- Keeps a rod end in the middle between two cheek plates, one spacer on either side; 400 a year.
- The cheeks are 38.1 mm apart. A 16 mm pin, 15.96 mm actual, crosses them.
- The rod end's ball is 21 mm wide, with flat faces 19.4 mm in diameter. Its eye is 38 mm in diameter and 15 mm wide, with a 24.4 mm opening round the ball.
- The eye must be free to lean 13° to either side.
- The pin carries the hanging load of 1.4 kN; the spacer sees only side pushes.
- About 1 mm of total end play is wanted. Outdoor dust and damp.

With 1 mm of play, the length follows: (38.1 − 21 − 1) / 2 = 8.05 mm. The bore is 16.1 mm, an easy slide over the pin.

The outside diameter is the real choice. It has to cover the ball's 19.4 mm face but stay out of the leaning eye's way. At 13° the eye's rounded outer corner moves to 11.3 mm from the centre, past the ball's face at 10.5 mm, so a spacer as wide as the eye would be struck. At 20.6 mm it stays inside the eye's opening.

S235 tube of that outside diameter needs only boring and parting off on the lathe. Edges are broken 0.3 mm, and zinc plating protects the piece where paint would be rubbed off.

CAD program (OpenSCAD, mm):

```openscad
// Tip spacer.

$fn = 96;

ARM = [38.1, 63.5, 3];
SLIP = 0.1;  // the bore is this much over the pin's nominal diameter
FLOAT = 1;  // end play in a welded or bent fork
HANGER_EYE = [16, 21, 15, 38, 28.58, 64];

bore = HANGER_EYE[0];
outside = 20.637;
length = (ARM[0] - HANGER_EYE[1] - FLOAT) / 2;

// Half section of a ring about Z, with all four corners chamfered by edge.
module ring_section(bore, outside, length, edge) {
    ri = bore / 2;
    ro = outside / 2;
    polygon([
        [ri + edge, 0],
        [ro - edge, 0],
        [ro, edge],
        [ro, length - edge],
        [ro - edge, length],
        [ri + edge, length],
        [ri, length - edge],
        [ri, edge]
    ]);
}

rotate_extrude()
    ring_section(bore + SLIP, outside, length, 0.3);
```
